- Connects a buried tubular screen to a threaded terminal in the same resin casting, and steadies the screen while the resin flows in.
- Datum: the terminal's axis, which points radially out from the screen's axis; positive toward the tank.
- Screen: Ø36 brass, 0.4 thick, with a plain strip about 4 mm wide facing the terminal.
- Terminal: Ø7 brass, with a Ø2.6 hole right through it, parallel to the screen's axis, at radius 41.2. The lead must also anchor the terminal against an M4 screw.
- Room: a gasket groove's floor lies at +9, and a hoop at −12 between radii 23 and 27.
- Current is well under 1 mA. Resin cures at 140 °C.
- 20,000 a year.

The current is negligible, so stiffness and joint length set the size. Brass wire of Ø2.5 fits the terminal's hole with 0.1 mm for braze and solders readily to the screen.

A straight wire would meet the thin screen end-on and give almost no joint. I bend a staple instead, with two parallel legs 22 mm apart, each with 9 mm of straight. One lies along the screen's plain strip. The other passes through the terminal and stands out at least 1 mm on both sides, so it pins the terminal against pull and turning.

Both bends have a 4 mm centreline radius. The crossbar lies at −8.5, which leaves just over 2 mm to the hoop. The legs end at +4.5, halfway to the groove's floor.

The part in FreeCAD (millimetres):

```python
"""Screen lead."""

import math

import FreeCAD as App
import Part
from FreeCAD import Vector

FLANGE_D = 110
SEAT_H = 0.3
INSERT_FACE = FLANGE_D / 2 + SEAT_H + 0.4
CROSS_AT = 14.5
SCREEN_D = 36
LEAD_WIRE, LEAD_BEND_R, LEAD_LEG = 2.5, 4, 9  # a staple: one leg on the screen, one through the insert
BED = 0.04
LEAD_FOOT_X = SCREEN_D / 2 + LEAD_WIRE / 2 - BED
LEAD_REACH = INSERT_FACE - CROSS_AT - LEAD_FOOT_X

tip, back = LEAD_LEG / 2, -LEAD_LEG / 2 - LEAD_BEND_R
bend_z = back + LEAD_BEND_R
mid = LEAD_BEND_R * (1 - math.sqrt(0.5))  # middle of a bend, in from its corner

p1 = Vector(0, 0, tip)
p2 = Vector(0, 0, bend_z)
p3 = Vector(LEAD_BEND_R, 0, back)
p4 = Vector(LEAD_REACH - LEAD_BEND_R, 0, back)
p5 = Vector(LEAD_REACH, 0, bend_z)
p6 = Vector(LEAD_REACH, 0, tip)
path = Part.Wire([
    Part.LineSegment(p1, p2).toShape(),
    Part.Arc(p2, Vector(mid, 0, back + mid), p3).toShape(),
    Part.LineSegment(p3, p4).toShape(),
    Part.Arc(p4, Vector(LEAD_REACH - mid, 0, back + mid), p5).toShape(),
    Part.LineSegment(p5, p6).toShape(),
])
profile = Part.Wire([Part.makeCircle(LEAD_WIRE / 2, p1, Vector(0, 0, 1))])
lead = path.makePipeShell([profile], True, False)

result = lead
Part.show(result)
```
